Before service, the common acid line of a valve cabinet is emptied to waste through a hand-operated diaphragm valve. This is that valve's body.

All positions are from the valve's axis, in the plane of the tubes.

1. Inlet from above: a bare 19.05 mm PFA tube, its end 27 mm up, joined for good.
2. Outlet below: 3/4 inch flare joint with 1-20 UNEF thread, nose tip 64 mm down.
3. Diaphragm in front: a 19 mm plug that shuts 15 mm forward and lifts 4 mm. Its 56 mm rim, 2 mm thick, lies 24 mm forward and has a tongue 2.05 mm wide and 1.8 mm high on 51 mm diameter. A 58 mm ring clamps it, with a 2 mm O-ring squeezed to 1.5 mm between them, and stops on the body 27.5 mm forward.
4. Bonnet: 29 mm forward. Four M4 tie screws at ±28, ±17 mm run to steel bars behind the body.
5. Base plate: 19 mm behind, with M4 screws at ±16, ±24 mm.
6. Hydrofluoric acid, hydrogen peroxide or ammonia water at 6 bar, 15 to 40 °C, free of metal.
7. 40 a year.

This valve spends nearly all its life shut against 6 bar, so the line enters under the seat. Pressure then acts only on the 15 mm seat bore, 0.6 MPa × 177 mm² = 106 N on the plug, and the diaphragm is unloaded. If the chamber were on the line's side, the diaphragm would carry about 0.6 × (1,662 − 177) mm² = 890 N all the time.

The 16 mm inlet bore comes down from the top and ends just past the axis, under the seat. From the 46 mm chamber round the seat, a 10 × 18 mm passage leads back to the outlet bore. A 5 mm wall separates it from the seat bore.

The diaphragm's tongue fits tightly in a groove 2 mm wide and 2 mm deep.

PFA resists all three liquids and fuses to the inlet tube, which sits 6 mm deep in a socket. At 40 a year the body, 66 × 66 × 48 mm without its outlet, is milled from block and the outlet turned. The tie screws go right through to the bars, since threads in PFA would creep under their lasting tension.

CAD program (CadQuery, mm):

```python
"""Drain body. From the valve's axis in the tubes' plane, y points up and z forward; LINE_Y and PANEL_Y are depths from the cabinet's front."""

import cadquery as cq

CLEARANCE = {3: 3.4, 4: 4.5, 5: 5.5, 6: 6.6}  # ISO 273 holes, by the screw's thread
LINE_Y = 170
PANEL_Y = 195
# 3/4 inch PFA tube
FLARE_TUBE, FLARE_BORE = 19.05, 16
FLARE_NOSE, FLARE_NOSE_L = 20.5, 9
FLARE_THREAD, FLARE_THREAD_L = 25.4, 12
FLARE_NECK = 23.5
NOSE_CHAMFER = 1.5
SOCKET_L, FUSION_FIT = 6, 0.1  # the inlet tube is fused into a socket so deep, which is so much tighter
DRAIN_TIP = 64
BASE_Z, BASE_T = LINE_Y - PANEL_Y, 6
BODY_BACK, BODY_FACE = BASE_Z + BASE_T, 29
BASE_TAP = 15
RIM_Z = 26  # dry side of the diaphragm's rim
SEAT_BORE = 15
SEAT_D = 19
SEAT_Z = 15
CHAMBER_D = 46
CHAMBER_Z = 13
PASSAGE_AT, PASSAGE_W, PASSAGE_L = 17.5, 10, 18  # from the chamber down to the outlet
BORE_FLOOR, OUTLET_BORE_END, SEAT_BORE_END = -FLARE_BORE / 2 - 1, PASSAGE_AT - 2, 1  # the ways end so far under, short of and past the valve's middle
DIAPHRAGM_D, RIM_T, TONGUE_D, TONGUE_W, TONGUE_H = 56, 2, 51, 2, 2
RIM_RING_H = 1.5
CLAMP_SEAT_Z = RIM_Z + RIM_RING_H  # the clamp ring stops on this step, which sets the squeeze of rim and O-ring
BODY_W = 66
TIE_X, TIE_Y = 28, 17  # screws from the front, tightened to 0.7 N m
TIE_BOLTS = [(x, y) for y in (TIE_Y, -TIE_Y) for x in (-TIE_X, TIE_X)]
CLAMP_D = 58
DRAIN_BODY = BODY_W
DRAIN_BODY_R = 17
DRAIN_BOLTS = [(x, y) for y in (24, -24) for x in (-16, 16)]  # base to body


def flare_port(length):
    """Neck, thread and nose of a male flare port, not yet bored."""
    start, end = FLARE_NOSE_L, FLARE_NOSE_L + FLARE_THREAD_L
    return (
        cq.Workplane("XY", origin=(0, -DRAIN_TIP, 0))
        .polyline([
            (0, 0), (FLARE_NOSE / 2 - NOSE_CHAMFER, 0), (FLARE_NOSE / 2, NOSE_CHAMFER), (FLARE_NOSE / 2, start),
            (FLARE_THREAD / 2 - 1, start), (FLARE_THREAD / 2, start + 1), (FLARE_THREAD / 2, end),
            (FLARE_NECK / 2, end), (FLARE_NECK / 2, length), (0, length),
        ])
        .close()
        .revolve(360, (0, 0), (0, 1))
    )


def fusion_socket(depth):
    """The room of the inlet tube's end under the body's top side, and of the way that goes on so deep."""
    side = cq.Workplane("XZ", origin=(0, DRAIN_BODY / 2, 0))
    shank = side.circle((FLARE_TUBE - FUSION_FIT) / 2).extrude(SOCKET_L)
    way = side.circle(FLARE_BORE / 2).extrude(depth)
    return shank.union(way)


def valve_chamber():
    """The room in a body: seat bore, chamber round the raised seat, rim groove, and the passage to the outlet."""
    rim, groove = RIM_Z - RIM_T, RIM_Z - RIM_T - TONGUE_H
    inner, outer = (TONGUE_D - TONGUE_W) / 2, (TONGUE_D + TONGUE_W) / 2
    room = (
        cq.Workplane("XZ")
        .polyline([
            (0, BORE_FLOOR), (SEAT_BORE / 2, BORE_FLOOR), (SEAT_BORE / 2, SEAT_Z), (SEAT_D / 2, SEAT_Z),
            (SEAT_D / 2, CHAMBER_Z), (CHAMBER_D / 2, CHAMBER_Z), (CHAMBER_D / 2, rim), (inner, rim), (inner, groove),
            (outer, groove), (outer, rim), (DIAPHRAGM_D / 2, rim), (DIAPHRAGM_D / 2, CLAMP_SEAT_Z), (0, CLAMP_SEAT_Z),
        ])
        .close()
        .revolve(360, (0, 0), (0, 1))
    )
    passage = (
        cq.Workplane("XY", origin=(0, -PASSAGE_AT, BORE_FLOOR))
        .slot2D(PASSAGE_L, PASSAGE_W)
        .extrude(CHAMBER_Z - BORE_FLOOR)
    )
    return room.union(passage)


def hand_valve_chamber():
    clamp = (
        cq.Workplane("XY", origin=(0, 0, CLAMP_SEAT_Z))
        .circle(CLAMP_D / 2)
        .extrude(BODY_FACE - CLAMP_SEAT_Z)
    )
    return valve_chamber().union(clamp)


back = cq.Workplane("XY", origin=(0, 0, BODY_BACK))
outlet_bore = (
    cq.Workplane("XZ", origin=(0, -OUTLET_BORE_END, 0))
    .circle(FLARE_BORE / 2)
    .extrude(DRAIN_TIP - OUTLET_BORE_END)
)
tie_holes = back.pushPoints(TIE_BOLTS).circle(CLEARANCE[4] / 2).extrude(BODY_FACE - BODY_BACK)
base_taps = back.pushPoints(DRAIN_BOLTS).circle(4 / 2).extrude(BASE_TAP)

body = (
    back.rect(DRAIN_BODY, DRAIN_BODY)
    .extrude(BODY_FACE - BODY_BACK)
    .edges("|Z")
    .fillet(DRAIN_BODY_R)
    .cut(fusion_socket(DRAIN_BODY / 2 + SEAT_BORE_END))
    .union(flare_port(DRAIN_TIP - DRAIN_BODY / 2))
    .cut(outlet_bore)
    .cut(hand_valve_chamber())
    .cut(tie_holes)
    .cut(base_taps)
)

result = body
```
